One pin on a switch's drive arm does two jobs: it pushes the link that charges the main spring, and it moves the interlock slide.

The arm is 4 mm plate with an 8.2 mm hole, 48 mm from the handle's axis. Measured from the arm's outer face, the link lies from 0.5 to 4.5 mm, with a reamed 10 mm eye. The slide lies from 5 to 7.5 mm, with a slot 10.2 wide. A fixed frame plate begins at 8.5 mm. The pin stays on the arm for life, and link and slide must run freely on it.

The hardest load comes when the slide stops the handle at ON under a 250 N push at 170 mm. The lever there is 25.4 mm, so the pin takes 250 x 170 / 25.4 = 1,670 N in the middle of the slide's thickness.

It is greased, works indoors and makes 8,000 operations. Plan for 1,500 pins a year.

The slide loads this pin far from its root, so bending decides it. At 6.25 mm from the arm, 1,670 N gives 10.4 N·m. If the 8 mm tail took all of that, it would see 10,400 / 50.3 = about 208 MPa, below the 355 at which S355 yields. The shoulder, seated on the arm, helps further.

The pin is turned from S355 bar. This low-carbon steel lets the tail be riveted over without splitting, into a head 11 across and 1.5 high, and the pin then cannot come loose from the arm. It is zinc plated.

The shank is 9.9 across, which gives 0.1 mm of play in the link and 0.3 in the slot. It is 7.7 long: 0.2 past the slide and 0.8 short of the frame. With so small a gap the link cannot climb off, and no retaining ring is needed. A 0.5 mm chamfer leads the link and slide on.

CAD program (FreeCAD, mm):

```python
"""Link pin."""

import FreeCAD as App
import Part
from FreeCAD import Vector

WIDTH = 432
SHEET = 1.5
FRAME_T = 3
LEVER = 4
BOX_X = WIDTH / 2 - 2 * SHEET
TAIL = 8
HEAD_H = 1.5
LINK_BORE = 10
WALL_GRIP = SHEET + FRAME_T
FRAME_X = BOX_X - WALL_GRIP
LEVER_LIFT = 4
LEVER_X = FRAME_X - LEVER_LIFT - LEVER
YOKE_X = LEVER_X - 0.5  # outer face of yoke and drive arm

d, length = LINK_BORE - 0.1, FRAME_X - YOKE_X - 0.8
grip = LEVER
tail = TAIL
nose = 0.5
head_h = HEAD_H

head = tail + 2 * HEAD_H
piece = Part.makeCylinder(d / 2, length)
top = [e for e in piece.Edges if abs(e.CenterOfMass.z - length) < 1e-4]
piece = piece.makeChamfer(nose, top)
piece = piece.multiFuse([
    Part.makeCylinder(head / 2, head_h, Vector(0, 0, -grip - head_h)),
    Part.makeCylinder(tail / 2, grip, Vector(0, 0, -grip)),
])

result = piece.removeSplitter()
Part.show(result)
```
